The motor driver sits in a round bay at the back of a robot leg joint. It needs a cover that comes off with hand tools and lets people reach the plugs.

Datum: the housing's flat rear face and the joint's axis, in mm. The bay is 56 across; the board in it is 53 across, with its outer face level with the datum. Four M2 threads lie on a 60 circle, at 40°, 140°, 225° and 315°. Two power sockets, side by side within 28, face 90°. One bus socket faces 0° and one 180°. The motor's plugs leave at 270°: they stand 5 high and lie between 5.75 left and 13.3 right of the middle, seen from the joint's output side with 90° up.

A separate lead cover begins 32.3 from the axis at 270°. Stay within 8 of the datum. Expect dust, knocks and fingers pulling at cables. One cover serves all three joint sizes: 3,000 a year.

A shallow cup protects the board from knocks and suits a lathe: 6061-T6 bar, turned, then milled for the openings and anodised.

It is 64 mm across, which leaves 0.3 mm to the lead cover, and 7 mm high. The lid is 1.2 mm thick, so there are 5.8 mm over the board for plugs 5 mm high. A spigot of 55.92 mm drops 1.2 mm into the bay and centres the cover.

The wall is 5 mm thick, enough for the screws. They sit in pockets 2.2 mm deep that open to the rim, so the heads don't stand out. The threads' uneven angles let the cover on one way only.

Windows through the wall, 30 mm wide at the power sockets and 27 mm at the motor's plugs, let the plugs pass. Over the power and bus plugs, notches 36 and 14 mm wide cut both wall and lid back to 23.5 mm from the axis, so that fingers can grip a plug and not its cable.

Cut plainly, these openings would have sharp edges, down to 56° where the power notch meets the rim, and could cut fingers and cables. So the tips that the notches leave at the rim are milled off, 1.2 mm deep, which opens those corners to at least 113°, and a 0.3 mm chamfer runs round the notches on the lid's outside. The openings' other edges are drawn sharp, and are broken by hand by 0.3 mm before the cover is anodised, but the lid's outer edge over the motor's plugs by only 0.1 mm: the rim's 1 mm chamfer leaves just 0.2 mm of upright face there.

The cover doesn't keep dust out: the notches lay bare up to 3 mm of the board's edge. The board's designer is therefore asked for a conformal coating, about 0.05 mm thick, before the board is fitted, with the sockets, the screw holes and the faces that pass heat to the housing masked. The cover needs no change for it.

The model, in build123d:

```python
"""Driver cover. z = 0 is the housing's rear face; +z points into the bay, so the lid lies on the -z side."""

from math import cos, radians, sin
from types import SimpleNamespace
from build123d import *

LEAD_IN = 0.3  # chamfer on seats and spigots
BREAK = 0.2  # chamfer on small edges
PITCH = {2: 0.4, 2.5: 0.45, 3: 0.5, 4: 0.7}  # ISO 261 coarse
CLEARANCE = {2: 2.2, 2.5: 2.7, 3: 3.2, 4: 4.3}  # ISO 273 fine
SPIGOT_FIT = 0.04
BOARD_T = 1.6
BOARD_HOLE_X, BOARD_HOLE_Y = 18, (14.5, -15.5)  # uneven, so that the board fits one way only
BOARD_SCREW = (2, 5)
BAY_D = 56
COVER_D, COVER_H, COVER_LID, COVER_BORE, COVER_SPIGOT, COVER_EDGE = 64, 7, 1.2, 54, 1.2, 1
COVER_SCREW, COVER_SCREW_PCD, COVER_SCREW_ANGLES = (2, 8), 60, (40, 140, 225, 315)  # uneven as well
COVER_NOTCH_W, COVER_NOTCH_DEPTH = 4.4, 2.2
POWER_NOTCH, BUS_NOTCH, FINGER_R = 36, 14, 23.5  # cut through the lid back to this radius, so that fingers reach the plugs
FINGER_NOTCHES = ((90, POWER_NOTCH), (0, BUS_NOTCH), (180, BUS_NOTCH))  # angle and width
FINGER_BREAK = 0.3  # chamfer round the finger notches, on the lid's outside
TIP_FLAT, TIP_ANGLE = 1.2, 30  # depth and tilt of the flats where the finger notches meet the rim
POWER_WINDOW, LEAD_WINDOW, WINDOW_RUN, CORNER_R = 30, 27, 16, 3


def polar(r, angle):
    return r * cos(radians(angle)), r * sin(radians(angle))


def corners(section):
    """The section's outline as (radius, z), with its chamfers cut."""
    at = [Vector(c[0] / 2, c[1]) for c in section]
    points = []
    for k, corner in enumerate(section):
        if len(corner) == 2:
            points.append(at[k])
        else:
            points += [at[k] + (at[j % len(at)] - at[k]).normalized() * corner[2] for j in (k - 1, k + 1)]
    return [(round(p.X, 4), round(p.Y, 4)) for p in points]


def profile(section):
    with BuildSketch(Plane.XZ) as sketch:
        with BuildLine():
            Polyline(corners(section), close=True)
        make_face()
    return sketch.sketch


def thread_depth(screw, grip):
    """How deep the tap goes for a screw that first passes through grip."""
    return round(screw[1] - grip + 1.6 * PITCH[screw[0]], 1)


def facing_front(z):
    return Plane.XY.offset(z)


def notches(pcd, angles, width):
    """Pockets for screw heads, open toward the rim."""
    with BuildSketch() as sketch:
        for angle in angles:
            with PolarLocations(pcd / 2 + width, 1, angle):
                SlotCenterToCenter(2 * width, width)
    return sketch.sketch


def board_holes():
    top, bottom = BOARD_HOLE_Y
    return [(BOARD_HOLE_X, top), (-BOARD_HOLE_X, top), (-BOARD_HOLE_X, bottom), (BOARD_HOLE_X, bottom)]


def rear_housing_holes():
    return SimpleNamespace(
        board=(BOARD_SCREW[0], thread_depth(BOARD_SCREW, BOARD_T), board_holes(), BOARD_T),
        cover=(COVER_SCREW[0], thread_depth(COVER_SCREW, COVER_H - COVER_NOTCH_DEPTH),
               [polar(COVER_SCREW_PCD / 2, a) for a in COVER_SCREW_ANGLES], 0))


def driver_cover_section():
    """z = 0 is the seating face."""
    spigot, roof = BAY_D - 2 * SPIGOT_FIT, COVER_LID - COVER_H
    return [(0, roof), (COVER_BORE, roof), (COVER_BORE, COVER_SPIGOT), (spigot, COVER_SPIGOT, LEAD_IN), (spigot, 0),
            (COVER_D, 0, BREAK), (COVER_D, -COVER_H, COVER_EDGE), (0, -COVER_H)]


def finger_notches(wider=0):
    """Over the power and the bus plugs, through the driver cover's wall and lid."""
    with BuildSketch() as sketch:
        for angle, width in FINGER_NOTCHES:
            with PolarLocations(FINGER_R + WINDOW_RUN / 2, 1, angle):
                RectangleRounded(WINDOW_RUN + 2 * wider, width + 2 * wider, CORNER_R + wider)
    return sketch.sketch


def rim_tips():
    """What takes off the sharp tips that the finger notches leave at the rim."""
    with BuildSketch() as sketch:
        for angle, width in FINGER_NOTCHES:
            reach = ((COVER_D / 2) ** 2 - (width / 2) ** 2) ** 0.5
            for side in (-1, 1):
                tip = Rot(0, 0, angle) * Pos(reach, side * width / 2, 0)
                with Locations(tip * Rot(0, 0, -side * TIP_ANGLE) * Pos(-TIP_FLAT, 0, 0)):
                    Rectangle(4 * TIP_FLAT, 4 * TIP_FLAT, align=(Align.MIN, Align.CENTER))
    return sketch.sketch


def wall_windows():
    """For the power sockets and for the motor's plugs, through the wall only."""
    with BuildSketch() as sketch:
        for angle, width in ((90, POWER_WINDOW), (270, LEAD_WINDOW)):
            with PolarLocations(COVER_BORE / 2, 1, angle):
                RectangleRounded(WINDOW_RUN, width, CORNER_R)
    return sketch.sketch


roof = COVER_LID - COVER_H
with BuildPart() as cover:
    revolve(profile(driver_cover_section()), Axis.Z)
    extrude(finger_notches(), COVER_H, both=True, mode=Mode.SUBTRACT)
    extrude(rim_tips(), COVER_H, both=True, mode=Mode.SUBTRACT)
    with BuildSketch(facing_front(-COVER_H)):
        add(finger_notches(FINGER_BREAK))
    extrude(amount=2 * FINGER_BREAK, taper=45, mode=Mode.SUBTRACT)  # its inner half runs free in the notches
    # The openings' other edges are broken by hand before anodising, and drawn sharp
    with BuildSketch(facing_front(roof)):
        add(wall_windows())
    extrude(amount=COVER_SPIGOT - roof, mode=Mode.SUBTRACT)
    with BuildSketch(facing_front(-COVER_H)):
        add(notches(COVER_SCREW_PCD, COVER_SCREW_ANGLES, COVER_NOTCH_W))
    extrude(amount=COVER_NOTCH_DEPTH, mode=Mode.SUBTRACT)
    with Locations(rear_housing_holes().cover[2]):
        Hole(CLEARANCE[COVER_SCREW[0]] / 2)

result = cover.part
```
